A robot's two eyes nod together by 20 degrees each way, and each also turns on an upright pin. This part carries both eyes and the servo that turns them. Datum: midway between the eyes on the nodding axis; x across, y backward, z up.

- Fixed 3 mm pins on the x axis enter from both sides; their posts begin at x ±77.
- Eyes: radius 24 mm at x ±44, open at the back. Each has an upright 3 mm pin at y = 0 and leaves a gap from z −11.7 to −5.3 round it.
- Lids sweep a radius of 26.5 mm about each eye; their hubs end at x ±71.2.
- Servo: body 22.8 x 12.2 mm, fitted from below, output at (0, 16), screws at (0, 7.4) and (0, 35.2), ears against z = −11.5.
- A link runs along the face x = −71.5 and drives a 3 mm pin 14 mm above the axis with 13 N.
- 40 a year, inside a closed globe.

Arms, ears, crank and servo seat lie in different planes, so I sinter them as one piece in PA12. The 3 mm pins can run straight in the nylon, in 3.2 mm holes.

A flat frame, 6 mm thick, fits the gap in the eyes with 0.2 mm above and below. Its cross bar begins 28 mm behind the axis, 1.5 mm clear of the lids. From it a 7 mm arm runs into each eye, narrow enough for the eye to turn round it. The side arms end in 5 mm ears between the lids' hubs and the posts.

The ear at −x goes on upward as the crank. At the pivot hole the link's 13 N makes 0.18 N m, under 4 MPa. The servo goes up into a window of 23.2 x 12.8 mm, and its screws cut their own thread in 1.7 mm holes.

The part in CadQuery (millimetres):

```python
"""Eye cradle. Tilts both eyes; it carries the eye pan servo in its middle. Its origin lies between the eyes."""

import cadquery as cq

SIDES = (1, -1)


def pairs(*points):
    """Each point and its twin on the other side."""
    return [(side * x, y) for x, y in points for side in SIDES]


EYE_X = 44
PIN_RUN = 3.1
PRINTED_RUN = 3.2
CRADLE_X, CRADLE_Z, CRADLE_T, CRADLE_BACK = (71.5, 76.5), -11.5, 6, (28, 34)
CRANK = 14
SERVO = (22.8, 12.2, 15.9)
SERVO_AXIS = 6.1
SERVO_HOLES = [(8.6, 0), (-19.2, 0)]
SERVO_MID = SERVO_AXIS - SERVO[0] / 2
PAN_SERVO_Y = 16

(x0, x1), (y0, y1) = CRADLE_X, CRADLE_BACK

# the servo lies with its length along y
servo = cq.Workplane("XY", origin=(0, PAN_SERVO_Y - SERVO_MID, CRADLE_Z))
servo_frame = servo.rect(20, SERVO[0] + 12).extrude(CRADLE_T).edges("|Z").fillet(3)
servo_window = servo.rect(SERVO[1] + 0.6, SERVO[0] + 0.4).extrude(CRADLE_T)

cradle = (
    cq.Workplane("XY", origin=(0, 0, CRADLE_Z))
    .pushPoints([(0, (y0 + y1) / 2)])
    .rect(2 * x1, y1 - y0)
    .extrude(CRADLE_T)
    .pushPoints(pairs((EYE_X, y0 / 2)))
    .slot2D(y0 + 7, 7, 90)
    .extrude(CRADLE_T)
    .pushPoints(pairs(((x0 + x1) / 2, y1 / 2)))
    .rect(x1 - x0, y1)
    .extrude(CRADLE_T)
    .union(servo_frame)
    .cut(servo_window)
)
cradle = (
    cradle.faces(">Z")
    .workplane(origin=(0, 0, 0))
    .pushPoints(pairs((EYE_X, 0)))
    .hole(PRINTED_RUN)
)
cradle = (
    cradle.faces(">Z")
    .workplane(origin=(0, 0, 0))
    .pushPoints([(y, PAN_SERVO_Y - x) for x, y in SERVO_HOLES])
    .hole(1.7)
)

for x, top in ((x0, 0), (-x1, CRANK)):  # the ears; the right one goes on up as the crank
    ear = (
        cq.Workplane("YZ", origin=(x, 0, (CRADLE_Z + 4 + top) / 2))
        .slot2D(top - CRADLE_Z + 4, 8, 90)
        .extrude(x1 - x0)
    )
    cradle = cradle.union(ear)

tilt_bore = cq.Workplane("YZ").circle(PRINTED_RUN / 2).extrude(x1, both=True)
crank_bore = cq.Workplane("YZ", origin=(-x1, 0, CRANK)).circle(PIN_RUN / 2).extrude(x1 - x0)

result = cradle.cut(tilt_bore).cut(crank_bore)
```
